This bracket joins one end of a plotter's level guide rail to an upright foot. An arm hangs off the rail to one side, so the joint is twisted as well as loaded downward.

Datum: the foot's inner face, the rail's centre line and the table.

- Rail: 15 mm wide, underside 50 mm high, its end 0.5 mm from the foot. M3 screws pass down through it 10.5 and 50.5 mm from the foot.
- A tapped steel bar, 15 x 51 x 3 mm with threads 40 mm apart, takes those screws.
- Foot: M3 screws arrive at 18.5 mm either side, 27 and 49 mm high; an M5 thread lies on the centre line, 30 mm high.
- A guide block 32 mm wide, underside 54 mm high, comes within 15.5 mm of the foot. A belt runs 28.7 mm to one side.
- Load: 20 N down and 3 N m about the rail's axis.
- 25 a year, indoors.

Twist decides this joint. Two screws at 700 N each press the rail on the shelf, and 1400 N x 15 mm / 6 = 3.5 N m keeps it shut against 3 N m. The steel bar slides into a slot in the shelf from the foot's side and spreads that clamp to about 2 MPa on the plastic, which limits creep.

The shelf is 28 mm wide, 60 mm long and 8 mm thick. Two 5 mm ribs under its edges run down to 22 mm above the table. With 20 N at the tip they see 20 x 52 / 1307 = 0.8 MPa at the base.

The base, 45 x 35 x 8 mm, has four thread inserts for the foot's screws and a sunk hole for the M5. Its top is notched for the rail, and it ends short of the guide block.

It is printed in PLA standing on its base, so the shelf and its ribs rise without supports.

CAD program (CadQuery, mm):

```python
"""Home bracket."""

import cadquery as cq

M3_CLEAR = 3.4
M5_CLEAR = 5.5
INSERT_D = 3
INSERT_L = 4
INSERT_WALL = 0.5
RAIL_L = 500
RAIL_W = 15
RAIL_PITCH = 40
RAIL_END = 10
SPAN = RAIL_L + 1
FOOT_H = 60
FOOT_R = 1
FOOT_Y = SPAN / 2
X_RAIL_Z = 50
BASE_W, BASE_T, BASE_Z0, BASE_Z1 = 45, 8, 20, 55
SHELF_W, SHELF_L, SHELF_T, RIB_T, RIB_Z = 28, 60, 8, 5, 22
BOLT_X, BOLT_LOW, BOLT_HIGH = 18.5, 27, 49
CENTRE_BOLT_Z, CENTRE_SINK_D, CENTRE_SINK = 30, 10.5, 3
BRACKET_RAIL_Y = [RAIL_L / 2 - RAIL_END - k * RAIL_PITCH for k in range(2)]  # under the rail's own holes
NUT_BAR_L, NUT_BAR_W, NUT_BAR_T, NUT_BAR_Z, NUT_BAR_PLAY = 51, 15, 3, 43.6, 0.3
NUT_BAR_Y = sum(BRACKET_RAIL_Y) / 2 - FOOT_Y
SIDES = (-1, 1)


def elevation(z=0, y=0):
    """Workplane in x and z; it extrudes toward -y."""
    return cq.Workplane("XZ", origin=(0, y, z))


under = X_RAIL_Z - SHELF_T

part = (
    elevation((BASE_Z0 + BASE_Z1) / 2)
    .rect(BASE_W, BASE_Z1 - BASE_Z0)
    .extrude(BASE_T)
    .edges("|Y")
    .fillet(FOOT_R)
)
part = part.cut(
    elevation(X_RAIL_Z).box(RAIL_W + 2 * 0.15, FOOT_H - X_RAIL_Z, BASE_T, centered=(True, False, False))
)
part = part.union(elevation(under).box(SHELF_W, SHELF_T, SHELF_L, centered=(True, False, False)))

for x in (-SHELF_W / 2, SHELF_W / 2 - RIB_T):
    part = part.union(
        cq.Workplane("YZ", origin=(x, 0, 0))
        .polyline([(-SHELF_L, under), (-BASE_T, RIB_Z), (-BASE_T, under)])
        .close()
        .extrude(RIB_T)
    )

# Seats of the heat-set inserts, with room for the screws
bolts = [(s * BOLT_X, z) for s in SIDES for z in (BOLT_LOW, BOLT_HIGH)]
part = part.cut(elevation().pushPoints(bolts).circle(INSERT_D / 2 + INSERT_WALL).extrude(INSERT_L + 1))
part = part.cut(elevation().pushPoints(bolts).circle(M3_CLEAR / 2).extrude(BASE_T - 1.4))

part = part.copyWorkplane(elevation(CENTRE_BOLT_Z, -BASE_T)).cboreHole(
    M5_CLEAR, CENTRE_SINK_D, CENTRE_SINK, BASE_T
)

# the nut bar slides in from the foot's side, up to the slot's end
part = part.cut(
    elevation(NUT_BAR_Z - NUT_BAR_PLAY).box(
        NUT_BAR_W + NUT_BAR_PLAY,
        NUT_BAR_T + NUT_BAR_PLAY,
        (NUT_BAR_L + NUT_BAR_PLAY) / 2 - NUT_BAR_Y,
        centered=(True, False, False),
    )
)

result = (
    part.copyWorkplane(cq.Workplane("XY", origin=(0, 0, X_RAIL_Z)))
    .pushPoints([(0, y - FOOT_Y) for y in BRACKET_RAIL_Y])
    .hole(M3_CLEAR, SHELF_T)
)
```
